Drivers push this insulating front of a 32 A, 400 V charging connector into inlets to IEC 62196-2, 10,000 times within 80 N; 20,000 a year, outdoors, and cars may run over it. From the centre of its rear face, flat side up, it seats power contacts (8.5 mm sleeve, 11.5 mm collar) at (0, 0), (±16, 0) and (±8, -13.9) mm and pilots (4.5 and 7 mm) at (±8, 11.2), all with O-rings and trapped from behind, earth 2 mm forward; the handle's rim, 71 mm wide, 28.5 mm up and 35.5 mm down, meets it over a gasket 1.4 × 2 mm, with screw pilots at (±19, ±11). Parked, it enters a keyed cup 60.4 mm across by 35 mm, where springs push 2 mm humps into its sides 23.7 mm behind its front edge, and a 250 N lean 0.15 m behind it brings 38 N·m.

Shroud, contact tubes and mounting flange are one moulding in PA6-GF30 V0, which insulates, resists fire and is stiff enough for the 38 N·m lean.

The standard fixes the well at 51.8 mm. With 0.55° of draft it runs from 52.2 mm at the mouth to 51.5 mm at the floor, so the core releases and the size stays within 0.4 mm. The shroud's wall is 3.4 mm at the tip and 4.1 mm at the root, where the lean bends it most.

Seven tubes end 8 mm below the rim. Their bores leave the contact fingers 0.35 mm a side to open. The earth's seat is 2 mm deeper, so earth makes first. Walls 4 mm high round the collars lengthen the surface path between live parts.

Three 8 mm windows take the car's lock, and the two side ones also take the springs. At the back, a 1.6 mm deep groove squeezes the gasket by 20%.

CAD program (build123d, mm):

```python
"""Nose."""

from math import cos, radians, tan
from build123d import *

WALL = 3
DRAFT = 1
FINE_DRAFT = 0.6
WALL_R = WALL / 2
SMALL_CLEAR = 3.2
SMALL_BOSS = 6
WELL_D, WELL_FLAT, WELL_DEPTH, TUBE_SETBACK = 51.8, 18.9, 35.5, 8
POWER_PINS = {"PE": (0, 0), "L1": (-16, 0), "L2": (-8, -13.9), "L3": (8, -13.9), "N": (16, 0)}
PILOT_PINS = {"CP": (8, 11.2), "PP": (-8, 11.2)}
NOSE_WALL, NOSE_FLOOR, NOSE_LEAD_IN, TUBE_ROOT_R, LOCK_WINDOW, LOCK_DEPTH = 4, 4, 1, 0.8, 8, 24.2
NOSE_TIP = -NOSE_FLOOR - WELL_DEPTH
POWER = dict(tube=13.8, pin=6, sleeve=8.5, collar=11.5, barrel=6, core=3.6, tip=NOSE_TIP + 12, socket=21.5, relief=21.3, slit=18, ring=(7.5, 1.5))
SIGNAL = dict(tube=9.3, pin=3, sleeve=4.5, collar=7, barrel=3, core=1.2, tip=NOSE_TIP + 22, socket=12.5, relief=10, slit=12, ring=(4, 1))
EARTH_LEAD = 2  # earth makes first and the pilots last
CONTACTS = [((*pin, -EARTH_LEAD * (net == "PE")), size) for pins, size in ((POWER_PINS, POWER), (PILOT_PINS, SIGNAL)) for net, pin in pins.items()]
COLLAR_T = 1
RING_LEAD_IN, RING_LEAD_L, RING_LEAD_R = 18, 1.5, 1  # each bore's mouth is wider than its O-ring and leads it in, ISO 3601-2
SLEEVE_ROOM = 0.7
BARRIER_H = 4
BARRIER_T = 1.2
WASHER_D = 7
WASHER_Z = -2.8
NOSE_SCREWS = [(x, y) for x in (-19, 19) for y in (-11, 11)]
HEAD_Z = 1.6
NOSE_GROOVE = (1, 3.3)
HEAD_ROWS = [(HEAD_Z, 35.5, 28.5, 35.5, 15), (17, 34, 28, 34, 14), (34, 29, 26.8, 29, 12), (50, 23, 25, 23.5, 10)]
UP = Rot(-90, 0, 0)
ON_BASE = (Align.CENTER, Align.CENTER, Align.MIN)
CUT = Mode.SUBTRACT


def prism(sketch, z0, z1, taper=0, mode=Mode.ADD, end_r=0):
    """Extrudes a sketch from z0 to z1, narrowing by the draft; end_r rounds its far end."""
    with BuildPart() as block:
        extrude(sketch.moved(Pos(0, 0, z0)).faces(), z1 - z0, dir=(0, 0, 1))
        if taper:
            draft(block.faces().filter_by(Axis.Z, reverse=True), Plane((0, 0, z0), z_dir=(0, 0, z1 - z0)), taper)
        if end_r:
            fillet(level(block, z1).edges(), end_r)
    add(block.part, mode=mode)


def level(piece, z):
    """The largest flat face at a height."""
    return piece.faces().filter_by(Plane.XY).filter_by_position(Axis.Z, z - 0.01, z + 0.01).sort_by(SortBy.AREA)[-1]


def roots(face):
    """The edges of what stands on a face."""
    return [edge for wire in face.inner_wires() for edge in wire.edges()]


def posts(places, d, root, tip, draft=DRAFT, mode=Mode.ADD):
    """Drafted round bosses, d across at the tip."""
    with Locations(*places), Locations(Pos(0, 0, root) * Rot(180 * (tip < root), 0, 0)):
        Cone(d / 2 + abs(tip - root) * tan(radians(draft)), d / 2, abs(tip - root), align=ON_BASE, mode=mode)


def holes(places, d, z0, z1):
    with Locations(*places), Locations((0, 0, (z0 + z1) / 2)):
        Cylinder(d / 2, abs(z1 - z0), mode=CUT)


def oblong(w, h, r=0, at=(0, 0)):
    with BuildSketch() as shape, Locations(at):
        RectangleRounded(w, h, r) if r else Rectangle(w, h)
    return shape.sketch


def type2(grow):
    """The Type 2 well's outline, flat up."""
    with BuildSketch() as shape:
        Circle(WELL_D / 2 + grow)
        split(bisect_by=Plane.XZ.offset(-WELL_FLAT - grow))
    return shape.sketch


def section(place, half, above, below, spine, inset, rise=0):
    half, above, below = half - inset, above - inset, below - inset
    quarter = lambda *points: Edge.make_bezier(*points, weights=[1, cos(radians(45)), 1])
    return place * Wire([Edge.make_line((spine, above), (-spine, above)), quarter((-spine, above), (-half, above), (-half, rise)), quarter((-half, rise), (-half, -below), (0, -below)),
                         quarter((0, -below), (half, -below), (half, rise)), quarter((half, rise), (half, above), (spine, above))])


def head_face(inset):
    return Sketch([Face(section(Pos(), *HEAD_ROWS[0][1:], inset))])


LOCK_WINDOWS = [Rot(0, 0, angle) * Pos(0, r, NOSE_TIP + LOCK_DEPTH) * UP for angle, r in ((0, WELL_FLAT), (90, WELL_D / 2), (-90, WELL_D / 2))]


def lock_window(length=NOSE_WALL + 1):
    with BuildPart() as window:
        prism(oblong(LOCK_WINDOW, LOCK_WINDOW), -1, length, -DRAFT)
    return window.part


tube_end = NOSE_TIP + TUBE_SETBACK
with BuildPart() as nose:
    prism(type2(NOSE_WALL), -WALL, NOSE_TIP, FINE_DRAFT)
    chamfer(nose.edges().group_by(Axis.Z)[0], NOSE_LEAD_IN)
    prism(head_face(0), 0, -WALL)
    fillet(roots(level(nose, -WALL)), WALL_R)
    prism(head_face(0) - head_face(NOSE_GROOVE[0]), 0, HEAD_Z)
    prism(head_face(NOSE_GROOVE[1]) - head_face(WALL + 2), 0, WALL)
    prism(type2(0.18), NOSE_TIP, -NOSE_FLOOR, 0.55, CUT, WALL_R)
    posts(NOSE_SCREWS, SMALL_BOSS, 0, BARRIER_H)
    for (x, y, z), size in CONTACTS:
        posts([(x, y)], size["tube"] - 0.3, -NOSE_FLOOR, tube_end, 0.55)
        posts([(x, y)], size["collar"] + 0.2 + 2 * BARRIER_T, 0, BARRIER_H)
    fillet(roots(level(nose, -NOSE_FLOOR)), TUBE_ROOT_R)
    for (x, y, z), size in CONTACTS:
        posts([(x, y)], size["sleeve"] + SLEEVE_ROOM, 0, z + size["tip"] - 0.3, 0.55, CUT)
        posts([(x, y)], size["pin"] + 0.6, tube_end, z + size["tip"], 0.55, CUT)
        posts([(x, y)], size["collar"] + 0.2, BARRIER_H, z - COLLAR_T, FINE_DRAFT, CUT)
        posts([(x, y)], size["ring"][0] + 2 * size["ring"][1] + 0.1, z - COLLAR_T - RING_LEAD_L, z - COLLAR_T, -RING_LEAD_IN, CUT)
        fillet(nose.edges(Select.NEW), RING_LEAD_R)
    posts(NOSE_SCREWS, SMALL_CLEAR, WASHER_Z, BARRIER_H, FINE_DRAFT, CUT)
    holes(NOSE_SCREWS, WASHER_D + 0.3, -NOSE_FLOOR - WALL_R, WASHER_Z)
    with Locations(*LOCK_WINDOWS):
        add(lock_window(), mode=CUT)

result = nose.part
```
